- First-stage driven gear in an electric vehicle's reducer; it must turn at a third of motor speed.
- Datum: the inner face of the layshaft bearing beside it. The pinion cut on the shaft begins 22.5 mm away and is the gear's other stop.
- Shaft seat: 30.05 mm, with an 8 x 7 x 18 mm key standing 3 mm proud.
- Motor pinion: module 2, 21 teeth, 20 degrees, 84 mm between axes, teeth from 0 to 22 mm.
- The bearing's outer ring starts at 43.4 mm diameter and must not be touched.
- The output shaft, 97.5 mm away, carries a 56 mm hub beside this gear, and from 24 mm on a gear of 155 mm diameter.
- 120 N m peak, reversing, up to 1,000 rpm, in grease. 400 a year.

Three to one on a 21-tooth pinion means 63 teeth, which also gives the 84 mm centre distance. The tip circle is 130 mm, so the rim clears the neighbouring 56 mm hub by 4.5 mm.

At peak the teeth carry 120/0.063 = 1.9 kN. On an 18 mm face that is about 125 MPa at the root, an easy load for case-hardened 16MnCr5. The face runs from 3 to 21 mm, inside the pinion's width and 3 mm short of the output gear.

The hub fills the 22.5 mm between bearing and shaft pinion, so the gear needs no ring or nut. At 41 mm diameter it stays off the bearing's outer ring and keeps 2.2 mm over the keyway.

Six 22 mm holes save about 0.3 kg and leave 10.5 mm under the teeth. The blank is turned, drilled and broached before hobbing; the 30 mm bore is ground after hardening, for the shrink fit.

The part in build123d (millimetres):

```python
"""Layshaft gear. The bearing's inner face, the datum, lies at z = -78; Z runs from there toward the pinion on the shaft."""

import math
from build123d import *

KEYS = {40: (12, 8, 45, 5), 35: (10, 8, 36, 5), 30: (8, 7, 18, 4), 19: (6, 6, 16, 3.5)}  # DIN 6885 by shaft: width, height, length, depth
HIGH = (2, 21, 63)
BACKLASH = 0.12
SPLIT_Z = -78
LAY_PINION_Z = (-55.5, -22.5)
LAY_WHEEL_Z = (-75, -57)
LAY_HUB = 41
LAY_SEAT = 30


def ring(radius, count, start=0, x=0):
    return [(x + radius * math.cos(a), radius * math.sin(a)) for k in range(count) for a in [math.radians(start + 360 * k / count)]]


UP = (Align.CENTER, Align.CENTER, Align.MIN)


def drilled(points, d, low, high):
    """Upright round bars: holes, when they are taken away."""
    with BuildPart() as bars:
        with Locations(*[(x, y, low) for x, y in points]):
            Cylinder(d / 2, high - low, align=UP)
    return bars.part


def turned(profile):
    """A round piece from its half section, as (diameter, z)."""
    with BuildPart() as piece:
        with BuildSketch(Plane.XZ):
            Polygon(*[(d / 2, z) for d, z in profile], align=None)
        revolve(axis=Axis.Z)
    return piece.part


def keyway_top(d):
    return d / 2 - KEYS[d][3] + KEYS[d][1] + 0.3


def keyway(d, low, high, count=1):
    with BuildPart() as slot:
        with Locations(*ring(keyway_top(d) / 2, count)), Locations((0, 0, low)):
            Box(keyway_top(d), KEYS[d][0], high - low, align=UP)
    return slot.part


def tip_diameter(module, teeth):
    return module * (teeth + 2)


def spur_teeth(module, teeth, low, high):
    """An involute spur gear's rim and web, with a tooth on +X."""
    # The hob's fillets at the roots are drawn as corners
    pitch, pressure = module * teeth / 2, math.radians(20)
    base, root, tip = pitch * math.cos(pressure), pitch - 1.25 * module, pitch + module
    involute = lambda a: math.tan(a) - a
    half = lambda r: math.degrees((math.pi * module / 2 - BACKLASH) / 2 / pitch + involute(pressure) - involute(math.acos(min(base / r, 1))))
    start = max(base, root + 0.25 * module)
    radii, edges = [start + (tip - start) * (k / 4) ** 1.5 for k in range(5)], []
    at = lambda r, angle: ring(r, 1, angle)[0]
    for turn in (360 * k / teeth for k in range(teeth)):
        rise, fall = [at(r, turn - half(r)) for r in radii], [at(r, turn + half(r)) for r in radii[::-1]]
        foot, after = half(start) + 20 / teeth, turn + 360 / teeth
        edges += [Edge.make_line(at(root, turn - foot), rise[0]), Edge.make_spline(rise), Edge.make_three_point_arc(rise[-1], at(tip, turn), fall[0]), Edge.make_spline(fall),
                  Edge.make_line(fall[-1], at(root, turn + foot)), Edge.make_line(at(root, turn + foot), at(root, after - foot))]
    with BuildPart() as rim:
        extrude(Pos(0, 0, low) * Face(Wire(edges)), amount=high - low, dir=(0, 0, 1))
    return rim.part


def core(profile, tip, d):
    """A gear blank's section without its toothed rim."""
    return [(d if size == tip else size, z) for size, z in profile]


def bore(d, low, high):
    """A bore's half section with a lead-in at each end."""
    return [(d + 2, low), (d, low + 1), (d, high - 1), (d + 2, high)]


def solid_bar(profile):
    return turned([(0, profile[0][1]), *profile, (0, profile[-1][1])])


WHEEL_TIP = tip_diameter(HIGH[0], HIGH[2])
WHEEL_OUTSIDE = [(LAY_HUB - 1, SPLIT_Z), (LAY_HUB, SPLIT_Z + 0.5), (LAY_HUB, LAY_WHEEL_Z[0]), (WHEEL_TIP, LAY_WHEEL_Z[0]), (WHEEL_TIP, LAY_WHEEL_Z[1]), (LAY_HUB, LAY_WHEEL_Z[1]), (LAY_HUB, LAY_PINION_Z[0])]
LAY_HOLES, LAY_HOLE_D = ring(39, 6, 30), 22
outside = WHEEL_OUTSIDE
seat = LAY_SEAT
module = HIGH[0]
teeth = HIGH[2]
face = LAY_WHEEL_Z
holes = LAY_HOLES
hole_d = LAY_HOLE_D
keys = 1

low, high = outside[0][1], outside[-1][1]
with BuildPart() as wheel:
    add([solid_bar(core(outside, tip_diameter(module, teeth), module * (teeth - 4))), spur_teeth(module, teeth, *face)])
    add([solid_bar(bore(seat, low, high)), keyway(round(seat), low, high, keys), *([drilled(holes, hole_d, *face)] if holes else [])], mode=Mode.SUBTRACT)

result = wheel.part
```
